Two of these hold the upright steering shaft of a rover's leg, one above the other on a flat wall. The lower one stands upside down, and one design must serve both places. Origin: the shaft's axis, at the face where the bearing enters.

- Bearing: 15 x 28 x 7 mm. In the upper place its outer ring must slide on a spring.
- Wall: 30 mm from the axis, 50 mm wide. Its M5 clearance holes are at ±13 mm and its holes for 4 mm dowels at ±20.5 mm, all 8 mm from the origin's face.
- A 19 mm sleeve passes through with the shaft.
- A 38 mm dust disc turns 17 mm behind the origin's face.
- In the lower place, a 5 mm stop pin, 25 mm from the axis toward the wall, takes 370 N.
- Bearing load: 480 N radial, 150 N inward.
- Sand; 16 a year.

Position matters more than strength here: two bearings in separate blocks must share one axis. I mill the block from 6061-T6 and cut the bearing's seat in the same set-up as the face that bears on the wall. Two 4 mm dowels locate it, and two M5 threads, 12 mm deep, pull it home.

The seat is 28.02 mm, so the ring slips in and can follow its spring. Behind it a 25 mm bore leaves a shoulder 1.5 mm wide for the ring and 3 mm all round the 19 mm sleeve. At 16 mm thick, the block clears the dust disc by 1 mm.

The stop pin's hole is 4.98 mm, a press fit, and goes through. Every block has it, though only the lower one carries a pin, so there is one part to make and to stock.

The model, in CadQuery:

```python
"""Bearing block."""

import cadquery as cq

LEAD_IN = 0.5
PIN_FIT = 0.02
DOWEL_D = 4
DOWEL_DEPTH = 8
PITCH = {3: 0.5, 4: 0.7, 5: 0.8, 6: 1.0}
STEER_BEARING = (15, 28, 7)
STEER_SEAT = STEER_BEARING[1] + 0.02  # G7, so that the upper ring floats on its spring
STOP_R = 25
STOP_PIN_D = 5
WALL_X = -36
WALL_T = 6
WALL_W = 50
BLOCK_X, BLOCK_NOSE, BLOCK_T, BLOCK_CORNER, BLOCK_LIP_D, BLOCK_SCREW = WALL_X + WALL_T, 22, 16, 6, 25, 13
BLOCK_DOWEL = 20.5


def core_depth(d, depth):
    return depth + 3 * PITCH[d]


def tapped(work, points, d, depth):
    """Blind threads at the points, each with its deeper core hole."""
    work = work.pushPoints(points).hole(d, depth)
    return work.pushPoints(points).hole(d - PITCH[d], core_depth(d, depth))


def seat(work, point, d, depth):
    """A bore with its lead-in."""
    return work.pushPoints([point]).cskHole(d, d + 2 * LEAD_IN, 90, depth)


BLOCK_THREAD = 12

block = (
    cq.Workplane("XY")
    .moveTo((BLOCK_X + BLOCK_NOSE) / 2, 0)
    .rect(BLOCK_NOSE - BLOCK_X, WALL_W)
    .extrude(-BLOCK_T)
    .edges("|Z and >X")
    .fillet(BLOCK_CORNER)
)
block = seat(block, (0, 0), STEER_SEAT, STEER_BEARING[2])
block = block.pushPoints([(0, 0)]).hole(BLOCK_LIP_D)
block = seat(block, (-STOP_R, 0), STOP_PIN_D - PIN_FIT, BLOCK_T)

block = block.faces("<X").workplane(origin=(BLOCK_X, 0, -BLOCK_T / 2))
block = tapped(block, [(way * BLOCK_SCREW, 0) for way in (-1, 1)], 5, BLOCK_THREAD)
block = block.pushPoints([(way * BLOCK_DOWEL, 0) for way in (-1, 1)]).hole(DOWEL_D - PIN_FIT, DOWEL_DEPTH)

result = block
```
